The sliding half of each shear handle is built on this member, which carries the grip and a lock housing. Taking its front mouth as datum, it runs over a lining 32.2 x 22.2 mm outside, a flat oval. When pushed home, the inner tube's end piece reaches 230 mm back. At 7 mm a 6.2 mm lock pin enters through the upper flat and a screw's plain 5 mm tip through the lower. Either may have to pass on 700 N along the handle. The grip is glued on from 95 mm back, and its separate end piece meets it at 264 mm on a joint slanted by 20 degrees; both need support. The hand's 150 N causes up to 17 Nm of bending across the width. It is used in rain and needs 200,000 a year.

Welded oval tube in S355 is cheap, stiff and needs only sawing, drilling and powder coating. At 34 x 24 mm with a 0.8 mm wall, its bore is 32.4 x 22.4 mm, which leaves the lining 0.1 mm a side. The tube must be ordered with its inner weld bead removed, as a bead of a few tenths of a millimetre would keep the lining out. Bending is mild: 17 Nm on a section modulus of 578 mm³ gives 29 MPa.

The wall is really tested at the holes. 700 N on the 5 mm screw tip is 700 / (5 x 0.8) = 175 MPa, half the steel's yield. That hole is 5.15 mm, so the tip has little play. The lock pin's hole is 6.5 mm, so the pin drops in freely after coating. Both are on the flats and in line, and are drilled in one jig.

The length is 280 mm. That covers the inner tube's travel and runs 10 to 22 mm past the slanted joint, so the grip's end piece has something to be glued to.

CAD program (CadQuery, mm):

```python
"""Outer tube. The origin is in line with the two holes: the front mouth is at x = 7, and the tube runs back toward -x."""

import cadquery as cq

tube_w = 30
tube_h = 20
tube_l = 280
lock_d = 6.5
outer, outer_wall, outer_x = 2, 0.8, 7  # flat oval tube 34 x 24
dog_d = 5
dog_play = 0.15


def oval(off):
    return (
        cq.Workplane("YZ", origin=(outer_x, 0, 0))
        .slot2D(tube_w + 2 * off, tube_h + 2 * off)
        .extrude(-tube_l)
    )


outer_holes = [(0, dog_d + dog_play, True), (0, lock_d, False)]  # in line, for the screw's dog and the lock pin

body = oval(outer).cut(oval(outer - outer_wall))

top = cq.Workplane("XY", origin=(0, 0, tube_h / 2 + outer))
for x, d, through in outer_holes:
    body = (
        body.copyWorkplane(top)
        .pushPoints([(x, 0)])
        .hole(d, None if through else tube_h / 2)
    )

result = body
```
